Under a transfer cart's box girder, each wheel bearing housing needs a true, solid place to bolt to. The girder's underside is 48 mm above the housing's top face, which measures 480 x 97 mm. Taking as datum the point midway along that face and 50 mm from its edge toward the wheel, the housing has four M20 bolts on a 380 x 50 mm pattern round it and two 16 mm dowels 290 mm apart on the lengthwise line through it. The bolts reach 29 mm beyond the face, the dowels 20 mm. The wheel pushes up with about 21 kN a housing, and driving adds up to 3.5 kN along the track if the other wheel slips. All eight places on a cart must lie in one plane although the frame is welded. 480 are needed a year.

The gap and the housing's face set the block: 480 x 100 x 48 mm once it is faced. Centred on the bolts, it covers the whole face and reaches 3 mm past it on the side away from the wheel. I saw it from S235 flat bar, which welds readily to the girder.

Welding pulls the frame, so no block is finished beforehand. Once the frame is complete it is turned over, and all eight faces, threads and dowel holes are cut in one set-up. That puts them in one plane and on one pattern.

The M20 holes are 40 mm deep, which leaves room beyond the bolts' 29 mm and keeps 8 mm of solid steel above. The 29 mm of engagement is about one and a half diameters. The dowel holes are 22 mm deep for 20 mm of dowel. The dowels fix the housing's place and take the driving force, while the upward load passes straight through the face. The lower edges are broken by 0.4 mm.

CAD program (CadQuery, mm):

```python
"""Bearing seat. Faced, tapped and reamed on the welded frame, all eight in one set-up.

The origin is the middle of the upper face, which is welded to the girder; z points up, and the housing's face lies at z = -48.
"""

import cadquery as cq

EDGE_BREAK = 0.4  # on the cut edges that a hand meets
HOUSING_T = 100
FOOT_L = 480
FOOT_BOLT_D = 20
FOOT_BOLT_PITCH = (380, 50)
FOOT_DOWEL, FOOT_DOWEL_PITCH, SEAT_THREAD_L = (16, 40), 290, 40
SEAT_T = 48

DOWEL_X = (-FOOT_DOWEL_PITCH / 2, FOOT_DOWEL_PITCH / 2)
DOWEL_DEPTH = FOOT_DOWEL[1] / 2 + 2

seat = (
    cq.Workplane("XY")
    .workplane(offset=-SEAT_T)
    .box(FOOT_L, HOUSING_T, SEAT_T, centered=(True, True, False))
    .faces("<Z")
    .chamfer(EDGE_BREAK)
    .faces("<Z")
    .workplane()
    .rarray(*FOOT_BOLT_PITCH, 2, 2)
    .hole(FOOT_BOLT_D, SEAT_THREAD_L)
    .faces("<Z")
    .workplane()
    .pushPoints([(x, 0) for x in DOWEL_X])
    .hole(FOOT_DOWEL[0], DOWEL_DEPTH)
)

result = seat
```
